The left headlight of a small camera drone shines through a window in the domed top shell. Please design the clear piece that closes it.

Datum: middle of the aircraft at the seam of its shells; x to the left, y to the tail, h up. Seen from above, the window's corners (x, y) are (16.3, -78.6), (17.1, -71), (26.2, -56), (31, -54) and (30.6, -63.5) mm, and it widens slightly upward. The skin is 1 mm thick and curved; take its surface from the shell's file. At y -60 it falls from about h 26 at x 20 to h 8.5 at x 35. A 3 mm LED stands upright at (22, -63), its tip at h 13.7.

The inside can be reached only before the shells are closed. The piece must not come out through the window, and takes garden knocks. 60,000 a year.

It has to be clear and survive knocks, so I mould it in polycarbonate. The outer face follows the shell's curve and stands 0.3 mm proud of it. With the 1 mm skin and 1.4 mm behind it, the lens is 2.7 mm thick.

It goes in from below, while the shell is still open. Its sides lean in by 1° toward the top, where the window widens, so it enters freely and also leaves the mould.

A flange about 1.3 mm thick lies behind the skin on the sides toward the middle and the tail. It can't pass the window, and it gives the glue a land, with 0.08 mm left for the film. The other sides have no flange.

CAD program (CadQuery, mm):

```python
"""Left eye. The lens stands in its window; a flange behind it, toward the middle and the rear, is glued to the shell."""

import math
import cadquery as cq

WALL = 1
DRAFT = 2                       # degrees, outer faces
BODY = [
    # y, crown h, valley x h, ridge x h, ridge's outer edge x h, flank's fullness, half width, crease h, keel x h
    (-83, 8, 10, 7.3, 11.6, 9.4, 13, 7.8, 0.05, 14.4, 5.2, 12, -1.6),
    (-77, 14.5, 11, 13, 13.3, 16.6, 15.2, 14.2, 0.05, 20.5, 6.5, 13, -3.2),
    (-70, 20.2, 12, 18, 15, 22.5, 17.3, 20, 0.08, 27.5, 7.5, 16, -5.5),
    (-60, 26.5, 14, 24.3, 17.3, 28.4, 20, 25.9, 0.13, 35.5, 8.5, 20, -9.5),
    (-45, 33, 17.3, 30.7, 20.6, 33, 24, 30.2, 0.13, 37.5, 9, 25, -15.5),
    (-30, 37, 20.3, 34.2, 23.3, 36, 26.8, 32.7, 0.12, 40, 10, 28.5, -21),
    (-15, 39.6, 21, 36.8, 24.2, 39, 28.3, 35.5, 0.08, 42.5, 14, 30, -22),
    (0, 40.6, 19.5, 38.5, 22.8, 42.2, 28, 38.7, 0.07, 43, 16, 30, -22),
    (15, 40.3, 16.7, 38.8, 20.5, 44.3, 26.8, 41, 0.07, 42, 16, 30, -22),
    (30, 38.7, 14, 37.7, 19, 45.6, 25.7, 42.6, 0.1, 38, 16, 28, -22),
    (45, 36.3, 11.5, 35.6, 17.8, 46, 24.6, 42.8, 0.12, 32.5, 16, 24.5, -22),
    (60, 33, 9, 32.5, 16.8, 44.8, 23, 41.5, 0.12, 28, 16, 21.5, -22),
    (78, 28.4, 6.5, 28, 16, 41.3, 20.8, 38, 0.1, 24, 16, 19.5, -22),
    (96, 24, 5.5, 23.7, 15, 35.8, 18.3, 33.3, 0.1, 21, 16, 18, -22)]
EYE = [(16.3, -78.6), (17.1, -71), (26.2, -56), (31, -54), (30.6, -63.5)]   # x, y
EYE_PROUD, EYE_FLANGE, EYE_T = 0.3, 1.2, 1.4


def slope(degrees):
    return math.tan(math.radians(degrees))


def both_sides(half):
    """An outline that is symmetric about its first coordinate's zero."""
    return [*half, *((-a, b) for a, b in reversed(half))]


def row_at(rows, s):
    """The row at s, on smooth curves that pass through all rows and never overshoot them."""
    rates = [[(v - u) / (b[0] - a[0]) for u, v in zip(a, b)] for a, b in zip(rows, rows[1:])]
    slopes = [rates[0], *([2 * p * q / (p + q) if p * q > 0 else 0 for p, q in zip(a, b)] for a, b in zip(rates, rates[1:])), rates[-1]]
    k = sum(row[0] < s for row in rows[1:-1])
    step = rows[k + 1][0] - rows[k][0]
    f = (s - rows[k][0]) / step
    return [(1 + 2 * f) * (1 - f) ** 2 * a + f * (1 - f) ** 2 * step * p + f * f * (3 - 2 * f) * b + f * f * (f - 1) * step * q
            for a, b, p, q in zip(rows[k], rows[k + 1], slopes[k], slopes[k + 1])]


def steps(first, last, count):
    return [first + (last - first) * k / count for k in range(count + 1)]


def full(a, b, fullness):
    """The middle of a curve that bulges outward from the upper point a to the lower point b."""
    return a[0] + (b[0] - a[0]) * (0.5 + fullness), a[1] + (b[1] - a[1]) * (0.5 - fullness)


def inset(rings, wall, past=None):
    """The sections of the room inside a loft. With past, each section's last edge is the open rim, and the room runs so far beyond it."""
    rooms = []
    for i, ring in enumerate(rings):
        before, after, n = rings[max(i - 1, 0)], rings[min(i + 1, len(rings) - 1)], len(ring)
        axis = sum((ring[j - 1].cross(ring[j]) for j in range(n)), cq.Vector()).normalized()
        edges = []
        for j in range(n):
            k = (j + 1) % n
            along = (ring[k] - ring[j]).normalized()
            inward = axis.cross(along)
            normal = along.cross(after[j] + after[k] - before[j] - before[k]).normalized()
            edges.append((inward, -past if past and k == 0 else wall / abs(normal.dot(inward))))
        room = []
        for j in range(n):
            (m1, d1), (m2, d2) = edges[j - 1], edges[j]
            mean, turn = (m1 + m2) * 0.5, (m1 - m2) * 0.5
            room.append(ring[j] + mean * ((d1 + d2) / 2 / mean.dot(mean)) + turn * ((d1 - d2) / 2 / (turn.dot(turn) + 0.015)))
        rooms.append(room)
    return rooms


def skin(lines):
    """The face through two or more lines that run side by side."""
    if len(lines) == 2:
        return cq.Face.makeRuledSurface(*lines)
    return cq.Solid.makeLoft([cq.Wire.assembleEdges([line]) for line in lines]).Faces()[0]


def lofted(rings, curved=()):
    """A smooth solid through evenly spaced closed sections. The points numbered in curved lie on a curve; the others are corners."""
    rings = [[*ring, ring[0]] for ring in rings]
    corners = [j for j in range(len(rings[0])) if j not in curved]
    lines = [cq.Edge.makeSpline(list(points), parameters=steps(0, 1, len(rings) - 1)) for points in zip(*rings)]
    sides = [skin(lines[a:b + 1]) for a, b in zip(corners, corners[1:])]
    ends = []
    for ring in (rings[0], rings[-1]):
        edges = [min(side.Edges(), key=lambda e: (e.positionAt(0.5) - (ring[a] + ring[b]) * 0.5).Length)
                 for side, a, b in zip(sides, corners, corners[1:])]
        ends.append(cq.Face.makeFromWires(cq.Wire.assembleEdges(edges)))
    return cq.Workplane(obj=cq.Solid.makeSolid(cq.Shell.makeShell([*sides, *ends])).fix())


def stack(*levels):
    """A faceted solid through outlines (h, [(x, y), ...])."""
    wires = [cq.Wire.makePolygon([cq.Vector(x, y, h) for x, y in outline], close=True) for h, outline in levels]
    return cq.Workplane(obj=cq.Solid.makeLoft(wires, True))


def canopy(wall):
    """The room a wall inside the back with its two ridges."""
    rings = []
    for s in steps(BODY[0][0] + max(wall, 0), BODY[-1][0], 30):
        y, crown, vx, vh, ix, ih, ox, oh, fullness, w, crease, _, _ = row_at(BODY, s)
        edge = (w - crease * slope(DRAFT), crease)
        half = [(w, 0), edge, full((ox, oh), edge, fullness), (ox, oh), (ix, ih), (vx, vh)]
        rings.append([cq.Vector(x, y + h * slope(DRAFT), h) for x, h in (*half, (0, crown), *both_sides(half)[6:])])
    return lofted(inset(rings, wall, 1), curved=(2, 6, 10))


def grown(outline, by):
    """A convex outline with each side moved out."""
    return [(p.x, p.y) for p in inset([[cq.Vector(x, y, h) for x, y in outline] for h in (0, 1)], -by)[0]]


EYE_BACK = max(y for _, y in EYE) + 0.6


def under_eye():
    """All under the land at the lens's lower edge."""
    return (
        cq.Workplane("YZ").workplane(offset=5)
        .polyline([(-86, 6.3), (-46, 15.9), (-46, -2), (-86, -2)]).close()
        .extrude(40)
    )


flange = [(x - EYE_FLANGE * 0.8, y + EYE_FLANGE * 0.6) for x, y in EYE]
lens = canopy(-EYE_PROUD).intersect(stack((6, grown(EYE, -0.22)), (30, grown(EYE, -0.64))))
rim = (
    canopy(WALL + 0.08)
    .intersect(stack((6, grown(flange, 0.4)), (30, grown(flange, 0))))
    .intersect(cq.Workplane().box(40, EYE_BACK + 90, 30, centered=False).translate((0, -90, 0)))
)

result = lens.union(rim).cut(canopy(WALL + EYE_T)).cut(under_eye())
```
